Mock cabin front for a flying-car demonstrator. It is the face of the craft, and also the base that a separate electronics cover stands on.

Datum: the centre of the deck's top; the nose points to -x; mm.
- Deck: 3.4 holes at x -48 and 62, y ±29.5, reached from below. It ends at x = -116.
- Cover: an open box with walls 2 thick, x -25 to 85, 72 wide. Its lower edge is 6 above the deck. Its side holes for M3 screws are at x 9 and 76, 10.5 above the deck. Its front wall has an opening for leads, 36 wide and up to 24 above the deck.
- Dome: a hemisphere 52 in diameter with a 3 high straight skirt, on top of the nose.
- Inside the nose: a radio receiver 40 x 24 x 10, at x = -66.
- Leads pass from the nose into the cover.
- Light, silver, no moulds; 12 a year.

Nose and cover must line up, so I make the nose and the cover's sill in one piece. It is sintered in PA12 and painted silver; at 12 a year a mould wouldn't pay. The paint gets its silver from mica, not from metal flakes: these can weaken the signal to the radio receiver inside.

The nose is round, 36 mm in radius, to match the cover's 72 mm width, and ends 0.2 mm before the cover. Its lower walls are 4 mm thick, the shoulders 2 mm. The two are offset where they meet: with lower walls of 3 mm the shell would be only 0.9 mm thick there at the front, and 0.6 mm at the rear corners. With 4 mm it is about 2 mm thick all round. On top a 60 mm collar leans 12° forward. Its seat, 52.4 mm wide and 3 mm deep, takes the dome's skirt with room for glue. Four slanted slots mark each cheek.

The sill is 6 mm high. Lugs on it stand 0.2 mm inside the cover's walls and hold M3 inserts for the side screws. Four posts, 8 mm in diameter and 11 mm high, have 2.3 mm pilot holes for thread-forming screws from under the deck. An arch 36 x 24 mm lets the leads through to the cover.

The part in CadQuery (millimetres):

```python
"""Cockpit. The silver nose with its gills and collar, and the sill that the red cover stands on.
Its paint is mica silver, without metal flakes, for the radio receiver inside."""

import math
import cadquery as cq

INSERT_D = 4
TAPPING_PILOT = 2.3
LEAD_IN = 0.5
GAP = 0.2  # play on each side of a printed piece, and its glue line
CABIN_W, CABIN_WALL, SILL_H, SILL_W = 72, 2, 6, 8
COVER_FRONT = -25
COVER_REAR = 85
COVER_SCREW_XS, COVER_SCREW_H = (9, 76), 4.5
CABIN_SCREW_XS, CABIN_SCREW_Y, CABIN_POST_D, CABIN_POST_H = (-48, 62), 29.5, 8, 11
ARCH_W, ARCH_H = 36, 24  # way from cockpit to cover
COLLAR_X, COLLAR_Z, COLLAR_LEAN, COLLAR_R, COLLAR_H, NECK_R = -73, 58, 12, 30, 5, 27.5
SKIRT_X = -65
SHOULDERS = ((-40, 35, 38.5), (-28, 34, 41), (-16, 30.5, 41.5), (-6, 24, 36))  # height from the collar, half width, rear
GILL_XS, GILL_W, GILL_H, GILL_DROP, GILL_LEAN = (-62, -54, -46, -38), 4, 28, 24, 15
NOTCH_X, NOTCH_W, NOTCH_H = -38, 4, 7
DOME_R = 26
DOME_SKIRT = 3
CABIN_SPOTS = [(x, y) for x in CABIN_SCREW_XS for y in (CABIN_SCREW_Y, -CABIN_SCREW_Y)]
lean = math.radians(COLLAR_LEAN)
COLLAR = cq.Plane(
    origin=(COLLAR_X, 0, COLLAR_Z),
    xDir=(math.cos(lean), 0, math.sin(lean)),
    normal=(-math.sin(lean), 0, math.cos(lean)),
)


def collar_offset(height):
    """The collar's plane, moved along its own axis."""
    return cq.Plane(COLLAR.toWorldCoords((0, 0, height)), COLLAR.xDir, COLLAR.zDir)


def round_nosed(plane, half_width, rear, corner=0):
    """Round at -x about the plane's origin, square at the rear."""
    outline = cq.Workplane(plane).moveTo(0, -half_width).lineTo(rear - corner, -half_width)
    if corner:
        outline = outline.tangentArcPoint((corner, corner))
    outline = outline.lineTo(rear, half_width - corner)
    if corner:
        outline = outline.tangentArcPoint((-corner, corner))
    return outline.lineTo(0, half_width).threePointArc((-half_width, 0), (0, -half_width)).close()


half, rear = CABIN_W / 2, COVER_FRONT - GAP - SKIRT_X
foot = cq.Plane.XY(origin=(SKIRT_X, 0, 0))
above_crease = (
    cq.Workplane(collar_offset(SHOULDERS[0][0])).rect(4 * CABIN_W, 4 * CABIN_W).extrude(2 * COLLAR_Z)
)

skirt = round_nosed(foot, half, rear).extrude(COLLAR_Z).cut(above_crease)
shoulders = cq.Solid.makeLoft([round_nosed(collar_offset(h), w, r, 4).val() for h, w, r in SHOULDERS])
neck = cq.Workplane(collar_offset(SHOULDERS[2][0])).circle(NECK_R).extrude(-SHOULDERS[2][0])
collar = cq.Workplane(COLLAR).cylinder(COLLAR_H, COLLAR_R).edges("%CIRCLE").fillet(1.5)
cockpit = skirt.union(shoulders).union(neck).union(collar)

inner_skirt = (
    round_nosed(foot, half - 2 * CABIN_WALL, rear - 2 * CABIN_WALL)  # double walls, to meet the offset shoulders
    .extrude(COLLAR_Z)
    .cut(above_crease)
)
inner_shoulders = cq.Solid.makeLoft(
    [
        round_nosed(
            collar_offset(h - CABIN_WALL * (h == SHOULDERS[-1][0])), w - CABIN_WALL, r - CABIN_WALL, 2
        ).val()
        for h, w, r in SHOULDERS
    ]
)
cockpit = cockpit.cut(inner_skirt.union(inner_shoulders))

cockpit = cockpit.copyWorkplane(cq.Workplane(collar_offset(COLLAR_H / 2))).cboreHole(
    2 * (DOME_R - 5), 2 * (DOME_R + GAP), DOME_SKIRT, -SHOULDERS[2][0]
)

gills = (
    cq.Workplane("XZ")
    .pushPoints([(x, COLLAR_Z - GILL_DROP + (x - COLLAR_X) * math.tan(lean)) for x in GILL_XS])
    .slot2D(GILL_H, GILL_W, 90 + GILL_LEAN)
    .extrude(CABIN_W, both=True)
)
notch = cq.Workplane("XZ").center(NOTCH_X, 0).rect(NOTCH_W, 2 * NOTCH_H).extrude(CABIN_W, both=True)
cockpit = cockpit.cut(gills).cut(notch)

sill_start = (COVER_FRONT - 1, 0, 0)
sill = (
    cq.Workplane("XY", origin=sill_start)
    .box(COVER_REAR - COVER_FRONT + 1, CABIN_W, SILL_H, centered=(False, True, False))
    .cut(
        cq.Workplane("XY", origin=sill_start).box(
            COVER_REAR - COVER_FRONT - 3, CABIN_W - 2 * SILL_W, SILL_H, centered=(False, True, False)
        )
    )
)
posts = cq.Workplane("XY").pushPoints(CABIN_SPOTS).circle(CABIN_POST_D / 2).extrude(CABIN_POST_H)

lug_y = half - CABIN_WALL - GAP
lugs = (  # lugs inside the cover
    cq.Workplane("XY", origin=(0, 0, SILL_H))
    .pushPoints([(x, side * (lug_y - 3)) for x in COVER_SCREW_XS for side in (1, -1)])
    .rect(10, 6)
    .extrude(2 * COVER_SCREW_H)
    .faces(">Z")
    .edges()
    .chamfer(LEAD_IN)
)
cockpit = cockpit.union(sill).union(posts).union(lugs)

cover_screws = (
    cq.Workplane("XZ")
    .pushPoints([(x, SILL_H + COVER_SCREW_H) for x in COVER_SCREW_XS])
    .circle(INSERT_D / 2)
    .extrude(half, both=True)
)
arch = cq.Workplane("XY", origin=(COVER_FRONT, 0, 0)).box(12, ARCH_W, ARCH_H, centered=(True, True, False))
cockpit = cockpit.cut(cover_screws).cut(arch)

cockpit = (
    cockpit.copyWorkplane(cq.Workplane("XY").workplane(invert=True))
    .pushPoints(CABIN_SPOTS)
    .cskHole(TAPPING_PILOT, TAPPING_PILOT + 2 * LEAD_IN, 90, CABIN_POST_H)
)

result = cockpit
```
